The rear lower shell of a shielded network jack. It earths the cable's braid, takes the cable's pull and keeps the wiring insert in place. Dimensions in mm, behind the port face and above its lower edge.

- Insert: 15.1 wide, ends 30.8 behind the face, stands on this part at height 0.25. Its central channel has its floor at 6.6 and must not rise.
- Plastic body in front: cheeks 15.1 wide from 9.3 to 13.3, with recesses at height 2.8 whose stop faces are 12.4 behind the face. This part slides on from the rear and must stay on.
- Below the body a sprung latch and its root, 11 wide, reach back to 20.4.
- Front shield: two ears, inner faces 15.3 apart, from 9.3 to 11.1 behind the face and from 12.8 up; a dimple in each at 10.2, height 14.3.
- Rear cover: an emboss each side, 3.85 up and 22 behind the face, reaches to 7.5 from the centre plane. By these embosses this part holds the cover down, through a 0.1 label film that is pressed into its sides. The cover's back wall, 37.7 behind the face, comes down to 5.35 and rests on this part.
- Cable: 5.5 to 6.8 across, braid folded back, held by a 2.5 wide strap. Pull is along the cable.
- Wiring caps: their hinge eyes, 2.4 to 7 either side of the centre plane and from 9.9 up, reach back to 35.1. The strap passes behind them.
- Yearly need: 500,000.

The braid needs a metal path and the body needs a snap, so this is a folded trough of 0.25 mm half-hard brass, nickel-plated, from a progressive die. It is 15.8 wide with sides 6 high.

Two lances, 2.4 wide, bend inward by 13 degrees and catch against the body's stop faces. Uprights step inward to tuck under the front shield's ears; a 1.0 hole in each takes the dimple. The floor is cut away round the panel latch.

The back wall turns out into a tab 11.8 wide, with two 1.7 x 4.2 slots for the strap. T-shaped keys lock the rear corners into the side walls, so a pull doesn't unfold the back. A 2.2 wide hook, curled out of the tab, reaches 0.6 over the insert's floor. A window in each side catches the cover's emboss. Its middle is at 3.6, 0.25 below the emboss's, so the emboss bears on the upper edge and draws the cover down.

The tab is weak across its face: 8.8 x 0.25² / 6 x 360 / 4.7 gives about 7 N before it bends. The cable needs support further back.

CAD program (CadQuery, mm):

```python
"""Base shield."""

import math

import cadquery as cq

PLAY = 0.05
SHEET = 0.25
BEND_R = 0.25
RELIEF = 0.4
MID = SHEET / 2
FACE_H = 16
LATCH_W = 11
KEEL_END = -20.4
COLLAR_END = -11.1
CHANNEL_Z = 6.6
DIMPLE_Z = 14.3
BASE_W, BASE_H, BASE_FRONT, BASE_END = 15.8, 6, -9.3, -31.2
JOGGLE_Z = (11.9, 12.5)
UPRIGHT_TOP = 15.3
UPRIGHT_HOLE = 1
EAR_Y = (BASE_FRONT + COLLAR_END) / 2
TAB_W, TAB_END, TAB_R, TAB_DROOP = 11.8, -38.3, 0.6, 4
TIE_X, TIE_SLOT_Y, TIE_SLOT = 4.3, -35.6, (1.7, 4.2)  # round a cable the tie lies at the slots' rear ends, behind the caps' eyes
HOOK_W, HOOK_BACK, HOOK_END, HOOK_GAP_W, HOOK_GAP_Y = 2.2, -32.2, -30.2, 3, (-31.75, -35.1)
LATCH_NOTCH = (LATCH_W + 0.6, KEEL_END - 0.3)
LANCE_W, LANCE_L, LANCE_Y, LANCE_Z, LANCE_RISE = 2.4, 2.5, -11.1, 2.8, 13
SEAM_Y, SEAM_GAP, SEAM_FOOT, KEY_Z, KEY_NECK, KEY_HEAD = -29.8, 0.1, 0.8, 3.2, (1.2, 1.3), (1, 2.4)
COVER_H = 16.8
GRIP_AT = (-11.8, 4.4)
GRIP_TOP = (2.4, 0.7)
GRIP_PRELOAD = 0.25
COVER_SEAT = (-10.2, FACE_H + SHEET - COVER_H)
SEAT_AT, SEAT_H = (COVER_SEAT[0] + GRIP_AT[0], COVER_SEAT[1] + GRIP_AT[1] - GRIP_PRELOAD), 0.5


def symmetric(half):
    return [*half, *[(-x, y) for x, y in reversed(half)]]


def formed(workplane, points, t=SHEET, r=BEND_R):
    """The section of a bent strip, from the corners of its middle line."""
    points = [cq.Vector(*p) for p in points]
    runs = [(b - a).normalized() for a, b in zip(points, points[1:])]
    normals = [cq.Vector(-u.y, u.x) for u in runs]
    radius = r + t / 2

    # points along the middle line, each with its normal: three for every bend
    line = [(points[0], normals[0])]
    for i, corner in enumerate(points[1:-1]):
        u, v, nu, nv = runs[i], runs[i + 1], normals[i], normals[i + 1]
        setback = radius * math.tan(u.getAngle(v) / 2)
        to_centre = radius if u.cross(v).z > 0 else -radius
        start, end = corner - u * setback, corner + v * setback
        n = (nu + nv).normalized()
        line += [(start, nu), (start + nu * to_centre - n * to_centre, n), (end, nv)]
    line.append((points[-1], normals[-1]))

    left = [p + n * (t / 2) for p, n in line]
    right = [p - n * (t / 2) for p, n in line]
    section = workplane.moveTo(right[0].x, right[0].y)
    for side in (left, right[::-1]):
        section = section.lineTo(side[0].x, side[0].y)
        for i in range(1, len(side) - 1, 3):
            section = section.lineTo(side[i].x, side[i].y).threePointArc(side[i + 1], side[i + 2])
        section = section.lineTo(side[-1].x, side[-1].y)
    return section.close()


WALL_X, WALL_Y = BASE_W / 2 - MID, BASE_END + MID
BACK_W = BASE_W - 1.2
UPRIGHT_LINE = [(0, MID), (WALL_X, MID), (WALL_X, JOGGLE_Z[0]), (WALL_X - SHEET, JOGGLE_Z[1]), (WALL_X - SHEET, UPRIGHT_TOP)]
BACK_LINE = [(SEAM_Y + 1, MID), (WALL_Y, MID)]
CORNER_LINE = [(0, WALL_Y), (WALL_X, WALL_Y), (WALL_X, SEAM_Y - SEAM_GAP)]
DROOP = math.radians(TAB_DROOP)
TAB_ROOT, HOOK_HEEL, TAB_TIP = ((y, BASE_H - MID - (WALL_Y - y) * math.tan(DROOP)) for y in (WALL_Y, HOOK_BACK, TAB_END))
TAB_LINE = [*BACK_LINE, TAB_ROOT, TAB_TIP]
HOOK_LINE = [*BACK_LINE, TAB_ROOT, HOOK_HEEL, (HOOK_BACK, CHANNEL_Z + MID), (HOOK_END, CHANNEL_Z + MID)]
TAB_ROOT_Z = BASE_H - SHEET - BEND_R - 0.2
SEAT = [size + 2 * SEAT_H + PLAY for size in GRIP_TOP]


def key_outline(grow):
    """The T that locks a corner into its side wall, as y and z."""
    root, tip = SEAM_Y - SEAM_GAP + grow, SEAM_Y + KEY_NECK[0] + KEY_HEAD[0] + grow
    shoulder, neck, head = SEAM_Y + KEY_NECK[0] - grow, KEY_NECK[1] / 2 + grow, KEY_HEAD[1] / 2 + grow
    return [(y, KEY_Z + z) for z, y in symmetric([(-neck, root), (-neck, shoulder), (-head, shoulder), (-head, tip)])]


# half of the trough, with the upright that tucks under an ear
front = cq.Workplane("XZ", origin=(0, BASE_FRONT, 0))
trough = formed(front, [*UPRIGHT_LINE[:2], (WALL_X, BASE_H)]).extrude(BASE_FRONT - SEAM_Y)
upright = formed(cq.Workplane("XZ", origin=(0, BASE_FRONT, 0)), UPRIGHT_LINE).extrude(BASE_FRONT - COLLAR_END)

# openings for the ear's dimple, the lance, the cover's grip and the corner's key
openings = (
    cq.Workplane("YZ")
    .pushPoints([(EAR_Y, DIMPLE_Z)])
    .circle(UPRIGHT_HOLE / 2)
    .pushPoints([(LANCE_Y, LANCE_Z)])
    .rect(LANCE_L, LANCE_W)
    .pushPoints([SEAT_AT])
    .slot2D(*SEAT)
    .polyline(key_outline(SEAM_GAP))
    .close()
    .extrude(BASE_W)
)

# lance that catches in the housing
lance = (
    cq.Workplane("XY")
    .box(SHEET, LANCE_L, LANCE_W)
    .translate((0, -LANCE_L / 2, 0))
    .rotate((0, 0, 0), (0, 0, 1), -LANCE_RISE)
    .translate((WALL_X, LANCE_Y + LANCE_L / 2, LANCE_Z))
)

# corner, keyed into the side wall against the cable's pull
corner = formed(cq.Workplane("XY", origin=(0, 0, SEAM_FOOT)), CORNER_LINE).extrude(BASE_H - SEAM_FOOT)
key = cq.Workplane("YZ", origin=(WALL_X, 0, 0)).polyline(key_outline(0)).close().extrude(MID, both=True)

shield = trough.union(upright).cut(openings).union(lance).union(corner).union(key)
shield = shield.mirror("YZ", union=True)

notch_w, notch_end = LATCH_NOTCH
shield = shield.cut(cq.Workplane("XY").center(0, notch_end / 2).rect(notch_w, -notch_end).extrude(SHEET))

# back wall, which keeps the insert in the housing, and earth tab
back = formed(cq.Workplane("YZ"), [*BACK_LINE, (WALL_Y, BASE_H)]).extrude(BACK_W / 2, both=True)
tab_relief = (
    cq.Workplane("XZ", origin=(0, BASE_END, 0))
    .center(0, (TAB_ROOT_Z + BASE_H) / 2)
    .rect(TAB_W + 2 * RELIEF, BASE_H - TAB_ROOT_Z)
    .extrude(-SHEET)
)
tab = formed(cq.Workplane("YZ"), TAB_LINE).extrude(TAB_W / 2, both=True)
shield = shield.union(back).cut(tab_relief).union(tab)
shield = shield.faces("<Y").edges("<X or >X").fillet(TAB_R)

tab_openings = (
    cq.Sketch()
    .push([(-TIE_X, TIE_SLOT_Y - WALL_Y), (TIE_X, TIE_SLOT_Y - WALL_Y)])
    .rect(*TIE_SLOT)
    .reset()
    .vertices()
    .fillet(BEND_R)
    .reset()
    .push([(0, sum(HOOK_GAP_Y) / 2 - WALL_Y)])
    .rect(HOOK_GAP_W, HOOK_GAP_Y[0] - HOOK_GAP_Y[1])
    .reset()
)
tab_plane = cq.Plane(origin=(0, *TAB_ROOT), xDir=(1, 0, 0), normal=(0, -math.sin(DROOP), math.cos(DROOP)))
shield = shield.cut(cq.Workplane(tab_plane).placeSketch(tab_openings).extrude(SHEET, both=True))

# hook that slides over the block and holds it down; the die curls it out of the tab, 1.1 behind the wall
hook = formed(cq.Workplane("YZ"), HOOK_LINE).extrude(HOOK_W / 2, both=True)
shield = shield.union(hook)

result = shield
```
